Please design the upright lug that holds one end of a rocker's 25 mm pivot pin in our warehouse robot. Two lugs face each other 49.7 mm apart, and one design serves all four places: 1,200 a year.

Measure from the pin's axis. The steel floor plate's top lies 68.65 mm below it. A cross beam 12.7 mm thick and 24.65 mm high stands on that plate directly under the pin, and passes through the lug's foot. Two tie bars of the same section end against the lug's inner face, centred 22 mm either side of the pin.

A keeper plate locks the pin from the outer face. Its two M5 screws sit 26 mm apart, 22 mm above the axis.

The pin pushes upward with at most 9.7 kN, shared by two lugs, while the rocker swings 2.6° each way. Both bores must line up once the frame is finished.

Each lug is pulled upward by 4.85 kN. It is 12.7 mm S355 plate, laser cut and welded to the floor plate, beam and ties.

At the pin the lug is 58 mm wide, which leaves 16.5 mm of steel each side of the bore: 4,850 / (2 × 16.5 × 12.7) = 12 MPa. The size comes from the neighbours rather than from strength. The foot is 62 mm wide because the ties reach 28.35 mm from the centre and need a face to be welded to.

A slot 13.1 mm wide lets the lug straddle the beam with 0.2 mm of play each side. The top stands 35 mm above the pin, enough for the keeper's two tapped holes, and has 10 mm corner radii.

Welding would pull two finished bores out of line. The laser therefore leaves stock in them, and each pair is drilled and reamed together afterwards. The keeper's holes are in every lug, so there is only one part to stock.

CAD program (CadQuery, mm):

```python
"""Pivot lug. Straddles the cross beam; the origin is the pin's axis."""

import cadquery as cq

SIDES = (1, -1)  # right, left
RIB_T = 6.35
THICK = 12.7
FLOOR_Z = 25
FLOOR_TOP = FLOOR_Z + RIB_T
BEAM_LOW = 56
AXLE_Z = 100
PIVOT_BUSH_BORE = 25
LUG_FOOT = 62
LUG_HEAD = 56
LUG_TOP = 135
KEEPER_SCREWS = 26
KEEPER_SCREW_Z = 22

KEEPER_HOLES = [(u * KEEPER_SCREWS / 2, KEEPER_SCREW_Z) for u in SIDES]

result = (
    cq.Workplane("XY")
    .polyline([
        (-LUG_FOOT / 2, FLOOR_TOP - AXLE_Z),
        (LUG_FOOT / 2, FLOOR_TOP - AXLE_Z),
        (LUG_HEAD / 2, LUG_TOP - AXLE_Z),
        (-LUG_HEAD / 2, LUG_TOP - AXLE_Z),
    ])
    .close()
    .extrude(THICK)
    .edges("|Z")
    .edges(">Y")
    .fillet(10)
    .faces(">Z")
    .workplane(origin=(0, 0, 0))
    .pushPoints([(0, FLOOR_TOP - AXLE_Z)])
    .rect(THICK + 0.4, 2 * (BEAM_LOW - FLOOR_TOP))
    .cutThruAll()
    .pushPoints([(0, 0)])
    .hole(PIVOT_BUSH_BORE)
    .pushPoints(KEEPER_HOLES)
    .hole(5)
)
```
